- Ground contact of a sprung drone leg, 800 a year.
- It is bonded to a plunger with a stud 6 mm in diameter. The stud's end is 1.5 mm above the ground. A shoulder 9 mm across sits 5 mm above the ground.
- After 9 mm of travel the foot meets the leg's lower bush, a flat nylon ring of 10 mm bore and 17 mm outside, and must cushion that stop.
- Worst landing: 135 N from the ground, of which 57 N goes into the plunger and 78 N into the bush.
- Lands on concrete, grass and laboratory floors, and stays outdoors in sun.
- It should not stand out beyond the 17 mm leg.

This part has to grip, cushion and survive sun, which points to EPDM rubber. It is pressed in a simple two-plate mould.

The full 17 mm of the leg is used. With a 1 mm radius round the bottom edge, the flat sole has 177 mm², so 135 N presses with 0.8 MPa.

The top is flat at 5 mm, level with the plunger's shoulder, and 13 mm across. It overlaps the bush by 1.5 mm all round, which gives 54 mm² for the 78 N, or 1.4 MPa. From there a cone runs out to the rim at 3.7 mm, so the rubber has room to bulge when it is squeezed. The mould parts at that rim, and any flash stays off the sole.

A blind 6 mm hole takes the stud and its glue, and leaves 1.5 mm of rubber under the metal.

The model, in CadQuery:

```python
"""Foot."""

import cadquery as cq

FOOT_D, FOOT_H, FOOT_RIM, FOOT_FLOOR, STUD_D = 17, 5, 3.7, 1.5, 6


def half_section(points):
    """The sketch of a turned piece from (radius, z) corners."""
    return cq.Workplane("XZ").polyline(points).close()


foot = (
    half_section([(0, 0), (FOOT_D / 2, 0), (FOOT_D / 2, FOOT_RIM), (FOOT_D / 2 - 2, FOOT_H), (0, FOOT_H)])
    .revolve(360, (0, 0, 0), (0, 1, 0))
    .faces("<Z").edges().fillet(1)
    .faces(">Z").workplane(origin=(0, 0, FOOT_H)).hole(STUD_D, FOOT_H - FOOT_FLOOR)
)

result = foot
```
